A U-shaped hand grip hangs below the handle bar of a cart, with one connecting piece at each of its two ends.

- The handle bar is a level steel tube, 30 mm square with a 2 mm wall and corners rounded to 3 mm. Its underside is z = 0.
- The grip is round steel tube, 30 mm in diameter with a 2 mm wall. Its upright ends stop at z = −60 mm, directly under the bar.
- The hand pushes on the grip's level part, at z = −185 mm.
- Two connecting pieces share a push of 400 N, square to the bar.
- Nothing may stick out beyond the tubes where it could catch a hand or sleeve.
- The cart is used indoors; 400 pieces a year.

The push bends each piece in one known direction, so a flat bar set edge-on to it is enough. I saw 60 mm lengths from 30 × 6 mm S235 bar and weld them between the tubes. The 30 mm width equals both tubes, so no edge sticks out.

At the handle bar each piece takes 200 × 185 = 37,000 Nmm. Edge-on, that gives 37,000/(6 × 30²/6) = 41 MPa. Turned flat to the push, the same bar would reach 206 MPa, close to S235's yield.

The joints to the thin tubes are the weaker places. At the round tube, the flat bar crosses the open end and meets the wall at two spots, 28 mm apart. There 200 × 125/28 = 893 N acts on 6 × 2 mm, or 74 MPa before the weld's extra metal is counted. At the handle bar the load goes into the two side walls, also 28 mm apart: 37,000/28 = 1,321 N on 6 × 2 mm, or 110 MPa by the same count. The weld there must fill the gaps under the tube's rounded corners. Both stresses are below half of mild steel's 235 MPa, which is acceptable without a cap or a shaped end.

The part in CadQuery (millimetres):

```python
"""Grip lug. The handle bar's underside is at z = 800 here, not at z = 0; the push is along x."""

import cadquery as cq

handle_h = 800
grip_d = 30
grip_z = (615, 740)
grip_lug_t = 6


def make_grip_lug():
    return (
        cq.Workplane("XY", origin=(0, 0, grip_z[1]))
        .box(grip_d, grip_lug_t, handle_h - grip_z[1], centered=(True, True, False))
    )


result = make_grip_lug()
```
